A greenhouse robot rolls across its aisle on swivel castors, each under a short leg of the welded frame. This part joins leg and castor.

Measured from the castor's swivel axis:
- Castor below: top plate 77 mm along the robot, 67 mm across and 3 mm thick, with four 7 mm holes for M6 at 61.5 × 51.5 mm.
- Leg above: steel tube 38.1 mm square, wall 2.1 mm, its centre 2.7 mm towards the robot's outside. Its lower end stands on this part.
- Load: 1,130 N upwards, when two diagonal castors carry the whole robot.
- The frame is coated after welding, and the leg must drain downwards.
- Castors are changed from below with one key.
- Humid air, wet floor.
- 120 a year.

The part spreads a small tube over a wider bolt pattern and offers threads from below. I cut it from S235 plate by laser, so it welds to the leg and is coated with the frame.

At 68 × 80 mm it covers the castor's plate. The M6 holes are tapped right through, so no nut has to be held beside the leg. They lie outside the tube's footprint, clear of its walls.

The thread sets the thickness: 9.53 mm gives an M6 about 1.6 diameters. Bending hardly matters. If the full 1,130 N came in at one pair of screws, 11.7 mm outside the tube's wall, the stress would be 13 N m / 1,030 mm³ = 13 MPa.

A 12 mm hole lies on the tube's centre, so 2.7 mm off the pad's own. It drains the leg while the frame is washed and coated. Once the castor is bolted on, its plate covers the hole. The corners are rounded to 6 mm.

The model, in CadQuery:

```python
"""Castor pad."""

import cadquery as cq

SKIN = 1.52  # all outer sheet
PAD = 9.53
SHIM = 0.91  # nominal packing between the frame's side and the outer sheet
TUBE = 38.1
RIVET_NUT_HEAD = 0.8
WIDTH = 780
SIDE_X = WIDTH / 2
RAIL_X = SIDE_X - SHIM - SKIN - RIVET_NUT_HEAD - TUBE / 2
CASTOR_X = 365
CASTOR_PAD = (68, 80)
CASTOR_HX = 61.5  # bolt holes apart, along the plate's length
CASTOR_HY = 51.5  # bolt holes apart, along its width


def grid(x_pitch, y_pitch):
    """The four corners of a hole pattern."""
    return [(x * x_pitch / 2, y * y_pitch / 2) for x in (-1, 1) for y in (-1, 1)]


CASTOR_PAD_TAPS = grid(CASTOR_HY, CASTOR_HX)
size = CASTOR_PAD
taps = CASTOR_PAD_TAPS
thread = 6
vent = 12
vent_x = RAIL_X - CASTOR_X

plate = (
    cq.Workplane("XY")
    .box(*size, PAD, centered=(True, True, False))
    .edges("|Z")
    .fillet(6)
    .faces(">Z")
    .workplane(origin=(0, 0, 0))
    .pushPoints([(vent_x, 0)])
    .hole(vent)
    .faces(">Z")
    .workplane(origin=(0, 0, 0))
    .pushPoints(taps)
    .hole(thread)
)

result = plate
```
